This is the middle body of a 60 mm square servo motor, 60,000 a year. It holds a wound stator ring, 55.1 mm across and 51 mm long, against 3.82 N m, and carries off about 47 W. Measured from its front end, the stator lies from 17.8 to 68.8 mm and the rear shield's joint face is at 85. The front flange enters with a 55 mm spigot and the shield with a 54 mm one, each 4 mm long. M3 screws sit on a 63 mm circle: four in front at 58° and every 90° on, eight behind at 32° and 58° in each quarter. Four M5 heads, 8.5 mm across on a 70 mm circle at the corners, need a straight key from behind. On top, at 73.1 mm, come a cable cap with self-sealing M2.5 screws 8 mm either side of the middle and an M3 earth screw 2 mm off it. A plug 12.2 × 2.8 mm enters at 78.8 mm. Washed-down machines.

The section is the same from end to end, so I extrude it in 6063-T6, saw it and bore it through in one chucking. Reliefs of 10 × 10 mm with a 4.75 mm root run along the corners and leave 0.5 mm round each M5 head. The eight lobes between them take the M3 threads.

The bore is 55 mm, 0.1 mm under the stator. At 150 °C it grows by 55 × 23e-6 × 130 = 0.16 mm, so the ring drops in. Behind the stator it steps to 54 mm, which gives a shoulder to stop against. The wall round the bore is thinnest at the middle of the flats, 2.5 mm.

The plug's window is 13.4 × 3.6 mm and ends 0.3 mm short of the rear spigot, so the spigot's seal stays on an unbroken bore. Black anodising covers the outside; the bore, end faces, threads and earth spot stay bare to conduct.

The model, in CadQuery:

```python
"""Housing. It lies along z, with y up; z = 0 is the motor's mounting face, 8.2 mm in front of the housing's front end."""

import math
import cadquery as cq

FRAME = 60
LEAD_IN = 0.5
PITCH = {2: 0.4, 2.5: 0.45, 3: 0.5, 4: 0.7}
RELIEF, RELIEF_R, LOBE_R = 10, 4.75, 3
SCREW_PCD, LOBE_ANGLE = 63, 32
BODY_SCREW_ANGLE, COVER_SCREW_ANGLE = 90 - LOBE_ANGLE, LOBE_ANGLE
HOUSING_Z = 8.2
SHIELD_Z = 93.2
FRONT_TAP, REAR_TAP = 7.5, 10
FRONT_BORE = 55
REAR_BORE = 54
STACK = 51
STACK_Z = 26
CAP_Z = 81.3
CAP_SCREW_Y = 8
WAY_Z, WAY_L, WAY_W = 87.1, 13.4, 3.6  # window in the housing for the phase plug
EARTH_AT = (0, 2)


def tan(degrees):
    return math.tan(math.radians(degrees))


def polar(r, degrees):
    return r * math.cos(math.radians(degrees)), r * math.sin(math.radians(degrees))


def circle_of(pcd, count, first):
    return [polar(pcd / 2, first + 360 * k / count) for k in range(count)]


BODY_SCREWS = circle_of(SCREW_PCD, 4, BODY_SCREW_ANGLE)
COVER_SCREWS = circle_of(SCREW_PCD, 4, COVER_SCREW_ANGLE)
CAP_SCREWS = [(0, CAP_SCREW_Y), (0, -CAP_SCREW_Y)]
CAP_SEAT = cq.Plane(origin=(0, FRAME / 2, CAP_Z), xDir=(0, 0, 1), normal=(0, 1, 0))


def section(*points):
    """Half of a round piece's section, through (radius, z) points."""
    return cq.Workplane("XZ").polyline(points).close()


def drill_depth(size, depth):
    return depth + 2 * PITCH[size]


def tapped(size, depth):
    """A blind tapped hole that runs from the origin toward -z and ends in the drill's point."""
    r, core, end = size / 2, (size - PITCH[size]) / 2, drill_depth(size, depth)
    return section(
        (0, 0), (r, 0), (r, -depth), (core, -depth), (core, -end), (0, -end - core * tan(31))
    ).revolve(360, (0, 0, 0), (0, 1, 0))


front, rear, shoulder = FRONT_BORE / 2, REAR_BORE / 2, STACK_Z + STACK
length = SHIELD_Z - HOUSING_Z
inner = FRAME / 2 - RELIEF + 1

housing = (
    cq.Workplane("XY", origin=(0, 0, HOUSING_Z))
    .rect(FRAME, FRAME)
    .extrude(length)
    .cut(
        cq.Workplane("XY", origin=(0, 0, HOUSING_Z))
        .rarray(FRAME, FRAME, 2, 2)
        .rect(2 * RELIEF, 2 * RELIEF)
        .extrude(length)
    )
    .edges("|Z and (>X or <X or >Y or <Y)")
    .fillet(LOBE_R)
    .edges("|Z")
    .edges(cq.selectors.BoxSelector((-inner, -inner, HOUSING_Z), (inner, inner, SHIELD_Z)))
    .fillet(RELIEF_R)
)

bore = section(
    (0, HOUSING_Z), (front + LEAD_IN, HOUSING_Z), (front, HOUSING_Z + LEAD_IN), (front, shoulder), (rear, shoulder),
    (rear, SHIELD_Z - LEAD_IN), (rear + LEAD_IN, SHIELD_Z), (0, SHIELD_Z),
).revolve(360, (0, 0, 0), (0, 1, 0))
housing = housing.cut(bore)

front_tap = tapped(3, FRONT_TAP).mirror("XY")
for x, y in BODY_SCREWS:
    housing = housing.cut(front_tap.translate((x, y, HOUSING_Z)))

rear_tap = tapped(3, REAR_TAP)
for x, y in BODY_SCREWS + COVER_SCREWS:
    housing = housing.cut(rear_tap.translate((x, y, SHIELD_Z)))

cap_openings = (
    cq.Workplane(CAP_SEAT)
    .pushPoints([(WAY_Z - CAP_Z, 0)])
    .slot2D(WAY_L, WAY_W, 90)
    .pushPoints(CAP_SCREWS)
    .circle(2.5 / 2)
    .pushPoints([EARTH_AT])
    .circle(3 / 2)
    .extrude(-RELIEF)
)
housing = housing.cut(cap_openings)

result = housing
```
